- Turns the rotation of a drive screw into the travel of a small table.
- Screw: stainless, right-handed, two starts, lead 2, pitch 1; 6.0 across the crests, 4.8 at the root; 30° trapezoidal grooves, 0.3 wide at the bottom.
- Thrust 60 N, short peaks of 75 N, either way; up to 1,200 rpm in short moves. Greased once a year.
- Lost motion on reversal: 0.1 at most.
- Seat in the aluminium table: bore 10 on the screw's axis, at the bottom of a pocket 3.6 deep. The pocket is 23 wide, reaches 6.25 above the axis and is open below, where the table ends 6.5 under the axis.
- Two M3 threads in the pocket's floor, 8 either side of the axis, 5.6 deep.
- Nothing may stand out of the pocket.
- 1,000 a year, dry indoor air.

Acetal slides well on greased stainless steel. Rod is turned, the thread is cut with a full-form tool, and the flange is then milled.

The length of 12 gives about 10.7 mm of full thread. With 0.45 mm of overlap that is roughly 84 mm², so 75 N presses with 0.9 MPa.

The nut's grooves are 0.4 wide at the bottom and reach 6.2 across. Against this screw that leaves 0.075 mm of axial play, inside the 0.1 allowed without a spring, and 0.1 each way across. Both mouths open to 6.4 so that the screw starts easily.

The flange is 3 thick and 22.5 across, with flats 12 apart to stay inside the table's height. It lies 0.6 below the table's face. Countersunk screws stand only 0.2 above it, so they stay inside too. The 9.9 barrel locates in the 10 mm bore.

CAD program (FreeCAD, mm):

```python
"""Nut. z = 0 is the flange's free face."""

import math
import FreeCAD as App
import Part
from FreeCAD import Vector

EDGE = 0.3  # chamfer on edges and lead-ins
M2 = 2
M25 = 2.5
M3 = 3
CLEAR = {M2: 2.2, M25: 2.7, M3: 3.4}
FLAT_HEAD = {M25: 4.6, M3: 5.5}  # ISO 14581 countersunk heads
PLATE_T = 6
CARRIAGE_GAP = 33.5
FLANGE_D, FLANGE_H, FLANGE_R, FLANGE_T = 22.5, 12, 2, 3  # thickness
FLANGE_SUNK = 0.6
NUT_D = 9.9
NUT_L = 12
NUT_SCREWS = 16
SCREW_D, SCREW_PITCH, FLANK = 6, 1, 30
STARTS = 2
LEAD = STARTS * SCREW_PITCH
NUT_MINOR, NUT_MAJOR, NUT_ROOT_W = 5.1, 6.2, 0.4  # 0.08 of backlash, and 0.1 of float each way across
NUT_MOUTH = 6.4  # lead-in at both ends of the nut's thread
CARRIAGE_FACE = PLATE_T + CARRIAGE_GAP
NUT_Y = CARRIAGE_FACE + FLANGE_SUNK
NUT_PHASE = (SCREW_PITCH / 2 - NUT_Y) % SCREW_PITCH  # the nut's grooves lie on the screw's crests
NUT_POINTS = [Vector(side * NUT_SCREWS / 2, 0, 0) for side in (-1, 1)]


def arc(x, y, radius, start, end):
    """An arc about (x, y), counterclockwise between two angles in radians."""
    circle = Part.Circle(Vector(x, y, 0), Vector(0, 0, 1), radius)
    return Part.ArcOfCircle(circle, start, end).toShape()


def flange_outline():
    """A disc with two flats and rounded corners."""
    r, h = FLANGE_D / 2, FLANGE_H / 2
    y = h - FLANGE_R
    a = math.asin(y / (r - FLANGE_R))
    x = (r - FLANGE_R) * math.cos(a)
    return Part.Face(Part.Wire([
        arc(0, 0, r, -a, a),
        arc(x, y, FLANGE_R, a, math.pi / 2),
        Part.makeLine(Vector(x, h, 0), Vector(-x, h, 0)),
        arc(-x, y, FLANGE_R, math.pi / 2, math.pi - a),
        arc(0, 0, r, math.pi - a, math.pi + a),
        arc(-x, -y, FLANGE_R, math.pi + a, 3 * math.pi / 2),
        Part.makeLine(Vector(-x, -h, 0), Vector(x, -h, 0)),
        arc(x, -y, FLANGE_R, 3 * math.pi / 2, 2 * math.pi - a),
    ]))


def rim(part, z, diameter):
    """The round edges of that diameter at height z."""
    return [e for e in part.Edges if isinstance(e.Curve, Part.Circle)
            and abs(e.Curve.Center.z - z) < 1e-4 and abs(2 * e.Curve.Radius - diameter) < 1e-4]


def half_section(points):
    """The section (radius, z) of a turned piece."""
    corners = [Vector(r, 0, z) for r, z in points]
    return Part.makePolygon(corners + corners[:1])


def countersunk_hole(p, radius, sink_radius):
    """A hole up from p through the nut, with a 90 degree countersink at p."""
    hole = Part.makeCylinder(radius, NUT_L, p)
    return hole.fuse(Part.makeCone(sink_radius, radius, sink_radius - radius, p))


def thread_groove(root_r, root_w, open_r):
    """One turn of the trapezoidal groove, from z = 0 at +x."""
    open_w = root_w + 2 * abs(open_r - root_r) * math.tan(math.radians(FLANK / 2))
    section = half_section([(root_r, -root_w / 2), (open_r, -open_w / 2), (open_r, open_w / 2), (root_r, root_w / 2)])
    path = Part.Wire(Part.makeHelix(LEAD, LEAD, SCREW_D / 2).Edges)
    return path.makePipeShell([section], True, True)


nut = flange_outline().extrude(Vector(0, 0, FLANGE_T))
nut = nut.fuse(Part.makeCylinder(NUT_D / 2, NUT_L)).removeSplitter()
nut = nut.makeChamfer(EDGE, rim(nut, NUT_L, NUT_D))
for p in NUT_POINTS:
    nut = nut.cut(countersunk_hole(p, CLEAR[M3] / 2, FLAT_HEAD[M3] / 2))
nut = nut.cut(countersunk_hole(Vector(0, 0, 0), NUT_MINOR / 2, NUT_MOUTH / 2))
mouth_h = (NUT_MOUTH - NUT_MINOR) / 2
nut = nut.cut(Part.makeCone(NUT_MINOR / 2, NUT_MOUTH / 2, mouth_h, Vector(0, 0, NUT_L - mouth_h)))
nut = nut.removeSplitter()
turn = thread_groove(NUT_MAJOR / 2, NUT_ROOT_W, NUT_MINOR / 2 - 0.1)
nut = nut.cut([turn.translated(Vector(0, 0, NUT_PHASE + z))
               for z in range(-LEAD - SCREW_PITCH, NUT_L + SCREW_PITCH, SCREW_PITCH)])

result = nut
Part.show(result)
```
